This part is the base of a cheap 100 mm racing quadcopter that crashes often. Positions are from its centre, x to the left and y aft.

- Motors sit on top at x ±35.4, y ±35.4 mm. Each is up to 16 mm across, with four M2 holes on a 9 mm circle (fore, aft, left, right) and a 4 mm shaft clip below its face. Each pulls up 1.8 N.
- Motors need guarding, mostly against knocks from fore and aft.
- Four M2 studs stand 18.0 mm fore, aft, left and right. They enter from below, with 4 mm heads underneath and nuts on top. They carry the canopy, its skirt 7 mm above this part, and also fit whoop boards, whose holes form a 25.5 mm square turned by 45 degrees.
- Circuit boards use M2 holes on 16 or 20 mm squares, parallel to x and y.
- An 8 mm battery strap passes through near the centre. The battery lead and its tie pass through just ahead of the aft stud.
- Mass: 8.5 g at most. Outline: within 110 mm fore and aft, 100 mm across.
- 300 a year.

Everything mounts on one plane, so a flat plate does the whole job. I take 3 mm phenolic laminate: cheap to replace, insulating under solder joints, and about 8 g here. Carbon would survive harder crashes at a much higher price.

The arms are 5 mm wide. Thrust acts 28 mm from the weakest section, giving 1.8 × 28 / 7.5 = 7 MPa. Broad radii lead each arm into the centre and the pad.

Long spurs reach 11.4 mm fore or aft of each motor axis, 3.4 mm past the largest motor. Four windows, 8.5 mm across at the widest, pass the strap and leave 3 mm webs in line with the arms. An 8.5 x 4.2 mm slot takes the battery lead.

The plate is routed from sheet, with inside radii of 1.2 mm or more for a 2 mm cutter. Only the stud holes are countersunk, all on the underside, so one set-up cuts everything.

The part in CadQuery (millimetres):

```python
"""Plate."""

from math import cos, radians, sin, sqrt, tan
import cadquery as cq

WHEELBASE = 100
PLATE_T = 3
ARM_W = 5
ARM_ANGLE = 45
MOTOR_XY = WHEELBASE / 2 * cos(radians(ARM_ANGLE))
MOTOR_PCD = 9  # motor face of the 11xx and 12xx sizes: 4 x M2 on a 9 mm circle
SHAFT_HOLE_D = 4.3  # clears the motor's shaft end and clip
M2_CLEAR_D = 2.2  # ISO 273, fine
WHOOP_PITCH = 25.5  # whoop board pattern, M2, set diamond-wise; its screws carry the canopy
STUD_R = WHOOP_PITCH / sqrt(2)
STACK_PITCHES = (16, 20)  # 16 x 16 and 20 x 20 board patterns, M2; one board fits under the skirt, a stack of two takes M2 x 20 studs
LEAD_IN = 0.3  # chamfer where a screw enters the plate or the canopy
WAIST_X = 13.8  # half the width of the centre, between side lobe and arm
WAIST_R = 11
SIDE_LOBE_W = 5.4
SIDE_LOBE_R = 2.5
SIDE_NECK_R = 2
NOSE_LOBE_R, NOSE_LOBE_ANGLE = 3.8, 30  # radius about the stud, and lean of the flanks
TAIL_LOBE_R, TAIL_LOBE_ANGLE = 3, 45
END_NECK_R = 6
PAD_ROOT_R = 8
PAD_BACK = 7.6  # motor axis to the two edges that face the centre
PAD_CORNER_R = 1
PAD_NOTCH_R = 1.5
SHOULDER_X = 3.4  # motor axis to the outer shoulder's corner
SPUR_TAPER = 10  # flanks of shoulders and short spur
SHORT_SPUR_L = 8.4
SHORT_SPUR_W = 4.8
SHORT_SPUR_CROWN = 6  # the end is crowned by this angle each way
SHORT_SPUR_R = 12
LONG_SPUR_L = 11.4
LONG_SPUR_TAPER = 16
LONG_SPUR_TIP_R = 1.5
LONG_SPUR_ROOT_R = 3
WINDOW_D = 18  # four windows in this circle, between webs that carry the arms through; they pass a battery strap of 8 mm
WEB_W = 3
WINDOW_R = 1.5  # also at the windows' inner points
SLOT_W, SLOT_L, SLOT_R = 8.5, 4.2, 1.2  # for the battery lead and its tie
SLOT_Y = 13.8
STUDS = [(0, -STUD_R), (STUD_R, 0), (0, STUD_R), (-STUD_R, 0)]
MOTORS = [(i * MOTOR_XY, j * MOTOR_XY) for i, j in ((1, -1), (1, 1), (-1, 1), (-1, -1))]


def corner(first, second):
    """Where two edges meet, each given by a point on it and its direction, and the radius that rounds the corner."""
    ((x1, y1), a1, radius), ((x2, y2), a2, _) = first, second
    run = ((x2 - x1) * sin(radians(a2)) - (y2 - y1) * cos(radians(a2))) / sin(radians(a2 - a1))
    return x1 + run * cos(radians(a1)), y1 + run * sin(radians(a1)), radius


def half_corners(lobe_r, lobe_angle):
    """Two arms and the lobe between them as corners (x, y, radius), anticlockwise from one side lobe to the other."""
    m = MOTOR_XY
    arm_side = ARM_W / 2 / sin(radians(ARM_ANGLE))
    spur_apex = m + LONG_SPUR_L - LONG_SPUR_TIP_R + LONG_SPUR_TIP_R / sin(radians(LONG_SPUR_TAPER))
    lobe_apex = STUD_R + lobe_r / sin(radians(lobe_angle))
    edges = [
        ((STUD_R + SIDE_LOBE_W / 2, 0), 90, SIDE_LOBE_R),  # side lobe
        ((STUD_R, SIDE_LOBE_W / 2), 180, SIDE_NECK_R),
        ((WAIST_X, 0), 90, WAIST_R),  # waist
        ((arm_side, 0), ARM_ANGLE, PAD_ROOT_R),  # arm, going out
        ((m, m - PAD_BACK), 0, PAD_CORNER_R),  # outer shoulder
        ((m + SHOULDER_X, m - PAD_BACK), 90 - SPUR_TAPER, PAD_NOTCH_R),
        ((m + SHORT_SPUR_L, m - SHORT_SPUR_W / 2), SPUR_TAPER, PAD_CORNER_R),  # short spur
        ((m + SHORT_SPUR_L, m), 90 - SHORT_SPUR_CROWN, SHORT_SPUR_R),
        ((m + SHORT_SPUR_L, m), 90 + SHORT_SPUR_CROWN, PAD_CORNER_R),
        ((m + SHORT_SPUR_L, m + SHORT_SPUR_W / 2), 180 - SPUR_TAPER, LONG_SPUR_ROOT_R),
        ((m, spur_apex), 90 + LONG_SPUR_TAPER, LONG_SPUR_TIP_R),  # long spur
        ((m, spur_apex), 270 - LONG_SPUR_TAPER, LONG_SPUR_ROOT_R),
        ((m - SHORT_SPUR_L, m + SHORT_SPUR_W / 2), 180 + SPUR_TAPER, PAD_CORNER_R),  # inner shoulder
        ((m - PAD_BACK, m), 270, PAD_ROOT_R),
        ((0, arm_side), 180 + ARM_ANGLE, END_NECK_R),  # arm, coming back
        ((0, lobe_apex), 90 + lobe_angle, lobe_r),  # nose or tail lobe
    ]
    quarter = [corner(a, b) for a, b in zip(edges, edges[1:])]
    return quarter + [(0, lobe_apex, lobe_r)] + [(-x, y, r) for x, y, r in reversed(quarter)]


def rounded_outline(corners):
    """Closed outline through corners (x, y, radius), each rounded by a tangent arc."""
    points = [cq.Vector(x, y) for x, y, _ in corners]
    outline = cq.Workplane("XY")
    for i, (_, _, radius) in enumerate(corners):
        point = points[i]
        back = (points[i - 1] - point).normalized()
        ahead = (points[(i + 1) % len(points)] - point).normalized()
        half = back.getAngle(ahead) / 2
        start = point + back * (radius / tan(half))
        middle = point + (back + ahead).normalized() * (radius / sin(half) - radius)
        end = point + ahead * (radius / tan(half))
        outline = outline.lineTo(start.x, start.y) if i else outline.moveTo(start.x, start.y)
        outline = outline.threePointArc((middle.x, middle.y), (end.x, end.y))
    return outline.close()


corners = half_corners(TAIL_LOBE_R, TAIL_LOBE_ANGLE) + [(-x, -y, r) for x, y, r in half_corners(NOSE_LOBE_R, NOSE_LOBE_ANGLE)]
plate = rounded_outline(corners).extrude(PLATE_T)

# windows and lead slot
web = cq.Workplane("XY").rect(2 * WINDOW_D, WEB_W).extrude(PLATE_T)
windows = (
    cq.Workplane("XY")
    .circle(WINDOW_D / 2)
    .extrude(PLATE_T)
    .cut(web)
    .cut(web.rotate((0, 0, 0), (0, 0, 1), 90))
    .edges("|Z")
    .fillet(WINDOW_R)
    .rotate((0, 0, 0), (0, 0, 1), ARM_ANGLE)
)
slot = (
    cq.Workplane("XY")
    .center(0, SLOT_Y)
    .rect(SLOT_W, SLOT_L)
    .extrude(PLATE_T)
    .edges("|Z")
    .fillet(SLOT_R)
)
plate = plate.cut(windows).cut(slot)

# motor faces, board patterns and stud holes
motor_screws = [
    (x + i * MOTOR_PCD / 2, y + j * MOTOR_PCD / 2)
    for x, y in MOTORS
    for i, j in ((1, 0), (0, 1), (-1, 0), (0, -1))
]
holes = (
    cq.Workplane("XY")
    .pushPoints(MOTORS)
    .circle(SHAFT_HOLE_D / 2)
    .extrude(PLATE_T)
    .pushPoints(motor_screws)
    .circle(M2_CLEAR_D / 2)
    .extrude(PLATE_T)
)
for pitch in STACK_PITCHES:
    holes = holes.rarray(pitch, pitch, 2, 2).circle(M2_CLEAR_D / 2).extrude(PLATE_T)
plate = plate.cut(holes)
plate = (
    plate.faces("<Z")
    .workplane(origin=(0, 0, 0))
    .pushPoints(STUDS)
    .cskHole(M2_CLEAR_D, M2_CLEAR_D + 2 * LEAD_IN, 90)
)

result = plate
```
